An oil tank in a hand tool is filled, vented and shut through one opening, and this part closes it. Heights are from the flat acrylic face round the opening. A mouth 9.1 mm across goes 0.8 mm down; from its floor an M6 x 1 thread, cut in the acrylic with a 6.6 mm lead-in, runs 11.2 mm deeper.

A nitrile O-ring of 8 mm bore and 1.5 mm cord seals on the face and must come away with the part, never stay behind. Shut, it holds back light mineral oil. Opened by one turn at most, it must let air into the tank while staying in place. Bare, oily fingers work it many times a day, so it must spare the plastic thread. The tool is a cheap one, made 200,000 times a year.

Free-cutting brass turns fast and gives a smooth thread that is kind to acrylic, so I turn, thread and knurl the cap from bar. The head is 13.5 mm over a diamond knurl and 9 mm high, for oily fingers.

The O-ring sits in a groove 8.2 mm across and 1.2 mm high. A flange 8.7 mm across keeps it on the cap and, 0.8 mm thick, stops on the mouth's floor. The squeeze is therefore always 0.3 mm in 1.5 mm, or 20%, however hard the cap is turned.

With a 1 mm pitch the ring lifts after about 0.3 turn. Air then passes down a flat milled along the thread, 2.35 mm from the axis. That is about root depth, so its edges are blunt and do not scrape the plastic. The thread is 6.2 mm long with a relief above it and a chamfered start, and the cap comes off in 7.7 turns.

The part in CadQuery (millimetres):

```python
"""Fill cap."""

import cadquery as cq

MOUTH_L = 0.8
CAP_D, CAP_H, CAP_R, EDGE = 13.5, 9, 1.2, 0.3
KNURL_TEETH, KNURL_ROWS, KNURL_W, KNURL_L, KNURL_ROOT_D, KNURL_SUNK = 32, 8, 1.2, 1.65, 13, 0.05
THREAD_D = 6
STEM_L = 8.5
RELIEF_D, RELIEF_L = 4.6, 1.5
VENT_X = 2.35  # air passes along a flat at the thread's root, whose blunt edges spare the plastic
GLAND_D, GLAND_H = 8.2, 1.2  # the ring's groove, which squeezes it by 20%
FLANGE_D = 8.7  # keeps the ring on the cap
THREAD_L = STEM_L - MOUTH_L - RELIEF_L

base_x = KNURL_ROOT_D / 2 - KNURL_SUNK
base = [cq.Vector(base_x, y, z)
        for y, z in ((KNURL_W / 2, 0), (0, KNURL_L / 2), (-KNURL_W / 2, 0), (0, -KNURL_L / 2))]
tip = cq.Vector(CAP_D / 2, 0, 0)
outlines = [base] + [[base[i - 1], base[i], tip] for i in range(4)]
diamond = cq.Solid.makeSolid(cq.Shell.makeShell(
    [cq.Face.makeFromWires(cq.Wire.makePolygon(points, close=True)) for points in outlines]))
knurl = [diamond.moved(cq.Location((0, 0, GLAND_H + EDGE + (row + 1) * KNURL_L / 2),
                                   (0, 0, 1), (tooth + row / 2) * 360 / KNURL_TEETH))
         for row in range(KNURL_ROWS) for tooth in range(KNURL_TEETH)]

stem = (
    cq.Workplane(origin=(0, 0, -STEM_L))
    .circle(THREAD_D / 2).extrude(THREAD_L)
    .faces("<Z").edges().chamfer((THREAD_D - RELIEF_D) / 2)
    .cut(cq.Workplane(origin=(VENT_X, 0, -STEM_L))  # air flat
         .box(THREAD_D, THREAD_D, THREAD_L, centered=(False, True, False)))
    .union(cq.Workplane(origin=(0, 0, -MOUTH_L - RELIEF_L)).circle(RELIEF_D / 2).extrude(RELIEF_L))
)
cap = (
    cq.Workplane(origin=(0, 0, GLAND_H))
    .circle(KNURL_ROOT_D / 2).extrude(CAP_H)
    .faces(">Z").edges().fillet(CAP_R)
    .union(cq.Workplane().circle(GLAND_D / 2).extrude(GLAND_H))
    .union(cq.Workplane(origin=(0, 0, -MOUTH_L)).circle(FLANGE_D / 2).extrude(MOUTH_L))
    .union(stem)
    .union(cq.Workplane().newObject(knurl))
)

result = cap
```
